- Purpose: close the underside of a tool changer's drive compartment to IP54, and give a screwdriver access to the motor shaft.
- Datum: mounting face z = 0, changer axis x = y = 0; the compartment runs towards -x.
- Compartment: 50 mm wide, back at x = -78. Rebate for the cover: 3.85 mm deep, 1.2 mm inside that outline, ending at x = -18.2.
- M2.5 threads in the rebate's floor at (-72, ±18.5) and (-22.3, ±9.5).
- An adapter lies against the mounting face from x = -40 forwards. Behind it, 10 mm below the face is free.
- Motor can: underside at z = 3, from x = -61.6 to -29.6. Its slotted shaft ends at z = 0, at (-45.55, 4.38). Wires behind it hang to about z = -5.
- Seal: 2 mm foam, squeezed by a third.
- Yearly need: 400.

The adapter splits the cover in two. Behind it, a tray 8 mm deep gives the wires room above a 2 mm floor; its front wall stands at x = -41, 1 mm clear. Above the adapter only a tongue 2.3 mm thick remains. It lies 0.2 mm inside the mounting face, so the adapter seats on metal, and 0.5 mm below the motor can.

Laser-sintered PA12 makes this stepped shape without a mould. The tongue has 0.25 mm of play in its rebate.

Pads beside the screws touch the rebate's floor and set the foam's gap at 1.35 mm. All four screw heads sit at the tongue's level; the rear two go through deep holes in the tray, so one screw length, 8 mm, serves all.

A 4 mm hole below the shaft admits the screwdriver and takes a rubber plug.

CAD program (build123d, mm):

```python
"""Bottom cover."""

from math import asin, copysign, cos, degrees, radians, sin
from build123d import *

GAP = 0.25  # play round the sintered covers
UP = (Align.CENTER, Align.CENTER, Align.MIN)
DOWN = (Align.CENTER, Align.CENTER, Align.MAX)


def polar(radius, angle, centre=(0, 0)):
    return centre[0] + radius * cos(radians(angle)), centre[1] + radius * sin(radians(angle))


def both_sides(*points):
    return [(x, side * y) for x, y in points for side in (-1, 1)]


BOX_END, BOX_W, BOX_R = -78, 50, 10  # drive compartment
WELL_END, WELL_W, WELL_R = -75, 31, 3.5  # room for board and gear bridge
BAY_END, BAY_FRONT, BAY_W, BAY_R = -66.2, -26, 43, 4  # motor bay
LIP, REBATE_H, REBATE_FRONT = 1.2, 3.85, -18.2  # rebates for the gaskets
GASKET_GAP = 1.35
M25_CLEAR = 2.9
SUNK_HEAD = 5.6
MODULE = 0.4
MOTOR_TEETH, PINION_TEETH, WHEEL_TEETH, CRANK_TEETH = 13, 12, 54, 66
STAGE, LAST_STAGE = MODULE * (PINION_TEETH + WHEEL_TEETH) / 2, MODULE * (PINION_TEETH + CRANK_TEETH) / 2
SPREAD, MOTOR_WAY = degrees(asin(STAGE / 2 / LAST_STAGE)), 125
CRANK_AT = (-52, 0)
FIRST_AT = polar(LAST_STAGE, -SPREAD, CRANK_AT)
MOTOR_AT = polar(MODULE * (MOTOR_TEETH + WHEEL_TEETH) / 2, MOTOR_WAY, FIRST_AT)
OVERRIDE_D = 4
LID_SCREWS = both_sides((-72, 18.5), (-42, 21))
TRAY_H, TRAY_EDGE = 8, 3
TRAY_FRONT, TRAY_WALL, TONGUE_Z = -41, 2, 0.2  # the tray stays clear of an 80 mm adapter
COVER_SCREWS = LID_SCREWS[:2] + both_sides((-22.3, 9.5))


def span(x0, x1, width, radius, mode=Mode.ADD):
    """A rounded rectangle from x0 to x1 in the open sketch."""
    with Locations(((x0 + x1) / 2, 0)):
        RectangleRounded(x1 - x0, width, radius, mode=mode)


def level(points, z):
    return [Pos(x, y, z) for x, y in points]


def prism(outline, z0, z1, mode=Mode.ADD):
    extrude(Pos(0, 0, z0) * outline, z1 - z0, dir=(0, 0, 1), mode=mode)


def drilled(places, diameter, depth):
    with Locations(*places):
        Cylinder(diameter / 2, depth, align=DOWN, mode=Mode.SUBTRACT)


def from_below(points, z):
    return [place * Rot(180, 0, 0) for place in level(points, z)]


def countersunk(places, depth, head=SUNK_HEAD, sunk=0.01):
    """Seats for countersunk M2.5 screws, whose heads lie at the places."""
    drilled(places, M25_CLEAR, depth)
    with Locations(*places):
        Cone(1.25, head / 2, head / 2 - 1.25, align=DOWN, mode=Mode.SUBTRACT)
        Cylinder(head / 2, sunk, align=UP, mode=Mode.SUBTRACT)


def box_outline(inset=0, front=0):
    with BuildSketch() as box:
        with Locations((BOX_END + inset, 0)):
            Rectangle(front - BOX_END - inset, BOX_W - 2 * inset, align=(Align.MIN, Align.CENTER))
        fillet(box.vertices().group_by(Axis.X)[0], BOX_R - inset)
        fillet(box.vertices().group_by(Axis.X)[-1], WELL_R)
    return box.sketch


def bay_outline():
    with BuildSketch() as bay:
        span(BAY_END, BAY_FRONT, BAY_W, BAY_R)
        span(WELL_END, CRANK_AT[0], WELL_W, WELL_R)
    return bay.sketch


def feet(screws):
    """Pads beside the screws, outside the seal, by which a cover bears on the body."""
    with BuildSketch() as pads:
        for x, y in screws:
            with Locations(Pos(x, y) * Rot(0, 0, 0 if x > BAY_FRONT else copysign(90, y))):
                Rectangle(8, 5, align=(Align.MIN, Align.CENTER))
    return pads.sketch


with BuildPart() as cover:
    prism(box_outline(front=TRAY_FRONT), -TRAY_H, 0)
    fillet(cover.edges().group_by(Axis.Z)[0], TRAY_EDGE)
    prism(box_outline(LIP + GAP, TRAY_FRONT), 0, TONGUE_Z)
    tongue = box_outline(LIP + GAP, REBATE_FRONT - GAP)
    prism(tongue, TONGUE_Z, REBATE_H - GASKET_GAP)
    prism(tongue & feet(COVER_SCREWS), TONGUE_Z, REBATE_H)
    with BuildSketch(Plane.XY.offset(TRAY_WALL - TRAY_H)):
        add(bay_outline())
        add(box_outline(front=TRAY_FRONT - TRAY_WALL), mode=Mode.INTERSECT)
        with Locations(*COVER_SCREWS):
            Circle(SUNK_HEAD / 2 + TRAY_WALL, mode=Mode.SUBTRACT)
    extrude(amount=TRAY_H + REBATE_H, mode=Mode.SUBTRACT)
    countersunk(from_below(COVER_SCREWS, TONGUE_Z), REBATE_H, sunk=TRAY_H + TONGUE_Z)
    drilled(from_below([MOTOR_AT], -TRAY_H), OVERRIDE_D, TRAY_WALL)

result = cover.part
```
